A 5.5 kW motor with an IEC 132 B5 flange (spigot 230 mm, four M12 on a 265 mm circle) has to be mounted on three stand-offs beside a machine wall. With the motor's axis as datum and the driven pulley in the 180° direction, the stand-offs sit at 185 mm radius and at 0°, 135° and 225°. They are 45 mm across and tapped M12. The toothed belt runs 36 mm on the stand-off side of the plate, pulls with up to 2 kN, and is tensioned by shifting the motor 8 mm either way along the belt. The motor weighs 61 kg and overhangs the other side with its centre of mass about 200 mm out. Three go into each machine, 180 a year.

The motor's weight tips the plate with 61 × 9.81 × 0.2 = 120 Nm, and a toothed belt needs its pulleys to stay parallel. A 20 mm S235 plate is stiff enough and gives the motor bolts 16 mm of thread, without nuts behind.

Its shape is a ring, 160 mm in radius, round the spigot bore, with a rounded lug for each stand-off. Take-up slots in the lugs all lie along the belt, 14 mm wide and with 16 mm between their end centres, which gives the 8 mm either way. At least 15 mm of steel remains round every slot.

The outline is laser-cut. The spigot bore, 230.12 mm, and the slots are then milled in one set-up, so that the slots lie true to the motor's axis. They don't guide the motor, being 2 mm wider than their screws: flat faces and stand-offs of equal length keep the pulleys parallel. Four 6.6 mm holes between the motor's threads hold the plate down on the mill's table. Paint finishes it, with the spigot bore and the threads masked: a coat of 0.06 mm would take up all of the bore's 0.12 mm of play.

The part in build123d (millimetres):

```python
"""Motor plate."""

import math
from functools import cache
from build123d import *

def polar(r, angle, about=(0, 0)):
    return (about[0] + r * math.cos(math.radians(angle)), about[1] + r * math.sin(math.radians(angle)))


def heading(a, b):
    return math.degrees(math.atan2(b[1] - a[1], b[0] - a[0]))


def circle_of(d, count, start=0, about=(0, 0)):
    return [polar(d / 2, start + k * 360 / count, about) for k in range(count)]


motor_plate_t = 20
motor_recess = 230.12
motor_circle = 265
pillar_spots = [polar(185, angle) for angle in (0, 135, 225)]
standing = (Align.CENTER, Align.CENTER, Align.MIN)


def boss(spots, d, z0, z1, plane=Plane.XY, mode=Mode.ADD):
    with Locations(*[plane.location * Pos(u, v, min(z0, z1)) for u, v in spots]):
        Cylinder(d / 2, abs(z1 - z0), align=standing, mode=mode)


def drill(spots, d, z0, z1, plane=Plane.XY):
    boss(spots, d, z0, z1, plane, Mode.SUBTRACT)


@cache
def make_motor_plate():  # takes an IEC 132 B5 motor flange
    with BuildPart() as part:
        with BuildSketch():
            Circle(160)
            for u, v in pillar_spots:
                with Locations((0.8 * u, 0.8 * v)):
                    SlotCenterToCenter(74, 60, rotation=heading((0, 0), (u, v)))
            Circle(motor_recess / 2, mode=Mode.SUBTRACT)
            with Locations(*pillar_spots):
                SlotCenterToCenter(16, 14, mode=Mode.SUBTRACT)  # the belt's take-up
        extrude(amount=motor_plate_t)
        drill(circle_of(motor_circle, 4, 45), 12, 0, motor_plate_t)
        drill(circle_of(motor_circle, 4), 6.6, 0, motor_plate_t)  # to screw it to the mill's table
    return part.part


result = make_motor_plate()
```
